- A washer's job: one M16 socket-head screw pulls a 50 mm pivot pin into the iron horn of a robot's column, and the cap gives the screw its seat on the far side.
- The horn has a round recess, 76 mm in diameter and 30 mm deep. A rough cast hole of 42 mm opens in the middle of its floor, and the screw runs through that hole to the pin.
- Screw head: 24 mm across and 16 mm high. It should not stand out of the recess.
- Pull of the screw: about 100 kN, steady.
- Painted surroundings, dust, water jets, 0 to 55 °C.
- One per robot, 1,000 a year.

A 24 mm screw head would fall through a 42 mm hole, so the cap has to bridge it and spread the pull on the iron. A diameter of 74 mm drops into the recess with 1 mm of room all round. Inside its chamfer it bears on the ring between 42 and 73 mm, 2,800 mm², at about 36 MPa.

Height is limited from both sides. The cap bends between head and floor, so it should be thick, but head and cap together must stay within 30 mm. At 12 mm the head ends 2 mm below the horn's face.

The hole is 17.5 mm, plain clearance for the M16. Nothing here needs a close fit, as the pin is centred by its own bore. The cap is turned and drilled from C45 bar, parted off and blackened, with its outer edges chamfered.

CAD program (build123d, mm):

```python
"""Pivot cap."""

from build123d import *

CLEAR = {3: 3.4, 4: 4.5, 5: 5.5, 6: 6.6, 8: 9, 10: 11, 12: 13.5, 16: 17.5, 20: 22, 24: 26}
PIVOT_CAP = (76, 30, 12)


def turned(profile, plane=Plane.XY):
    """A closed profile of (diameter, height), revolved about the plane's normal."""
    face = Face(Wire.make_polygon([(d / 2, 0, z) for d, z in profile]))
    return Solid.revolve(face, 360, Axis.Z).moved(plane.location)


PIVOT_CAP_OUTSIDE = [(PIVOT_CAP[0] - 3, 0), (PIVOT_CAP[0] - 2, 0.5), (PIVOT_CAP[0] - 2, PIVOT_CAP[2] - 1), (PIVOT_CAP[0] - 4, PIVOT_CAP[2])]

with BuildPart() as cap:
    add(turned([(CLEAR[16], 0), *PIVOT_CAP_OUTSIDE, (CLEAR[16], PIVOT_CAP[2])]))

result = cap.part
```
